Refrigerant pipe fittings inside a service cart must be reached with a spanner and a leak detector, through an opening in the cabinet's sloping front that this hatch closes against hands at all other times. Measured in the plane of that front from the middle of the opening, which is 346 mm wide and 196 mm high, M5 threads lie 109 mm above and below, in the middle and 150 mm to each side; the frame's uprights stand 213 mm to each side, a fold in the front runs 128 mm below and the feet of two hose hangers begin 127 mm above. It bears no load beyond hoses that rest against it, and 2,000 are needed a year.

The hatch only has to cover a hole and stay shut without a tool, so it is a flat plate of 1.21 mm DC01, cut by laser with no folds.

At 390 × 240 mm it laps the opening by 22 mm on every side. The rows of screws run along the middle of the upper and lower laps, 11 mm from the hatch's edge and 11 mm from the opening. The outline still leaves 18 mm to each upright, 8 mm to the fold below and 7 mm to the hangers above, so it lifts straight off with the hangers in place.

Six 5.5 mm holes give the M5 screws 0.5 mm of play. The third screw in each row halves the 300 mm span, which keeps the thin edge from gaping. The plate weighs 390 × 240 × 1.21 mm × 7.85 g/cm³ = 0.9 kg, so one hand can hold it while the screws are started. The corners are rounded to 8 mm.

The part in build123d (millimetres):

```python
"""Service hatch."""

from build123d import *

UP = (0, 0, 1)
SIDES = (-1, 1)
CUT = Mode.SUBTRACT
SHEET = 1.21
CLEAR = {2.5: 2.7, 3: 3.4, 4: 4.5, 5: 5.5, 6: 6.6, 8: 9, 12: 12.5}
HATCH, HATCH_LAP, HATCH_RISE = (390, 240), 22, 128  # lets a spanner and a leak detector reach the pipes' fittings
HATCH_SCREWS = [(150 * k, HATCH_RISE + s * (HATCH[1] - HATCH_LAP) / 2) for s in SIDES for k in (-1, 0, 1)]


def on(point, way=UP, across=None):
    """A place whose z points one way, and whose x points across."""
    return Plane(point, x_dir=across, z_dir=way).location


def boss(d, length, *starts, way=UP, mode=Mode.ADD):
    with Locations(*(on(start, way) for start in starts or [(0, 0, 0)])):
        Cylinder(d / 2, length, align=(Align.CENTER, Align.CENTER, Align.MIN), mode=mode)


def drill(d, depth, *starts, way=UP):
    boss(d, depth, *starts, way=way, mode=CUT)


def outline(points, plane):
    """A closed sketch through corners (u, v) or (u, v, radius)."""
    with BuildSketch(plane) as section:
        Polygon(*(point[:2] for point in points), align=None)
        for u, v, radius in (point for point in points if len(point) == 3):
            fillet(section.vertices().sort_by_distance((u, v, 0))[0], radius)
    return section.sketch


def prism(points, plane, z0, z1, mode=Mode.ADD):
    extrude(outline(points, plane.offset(min(z0, z1))), abs(z1 - z0), dir=plane.z_dir, mode=mode)


def rounded(length, width, radius):
    return [(a * length / 2, b * width / 2, radius) for a, b in ((-1, -1), (1, -1), (1, 1), (-1, 1))]


with BuildPart() as hatch:
    prism(rounded(*HATCH, 8), Plane.XY, 0, SHEET)
    drill(CLEAR[5], SHEET, *((x, y - HATCH_RISE, 0) for x, y in HATCH_SCREWS))

result = hatch.part
```
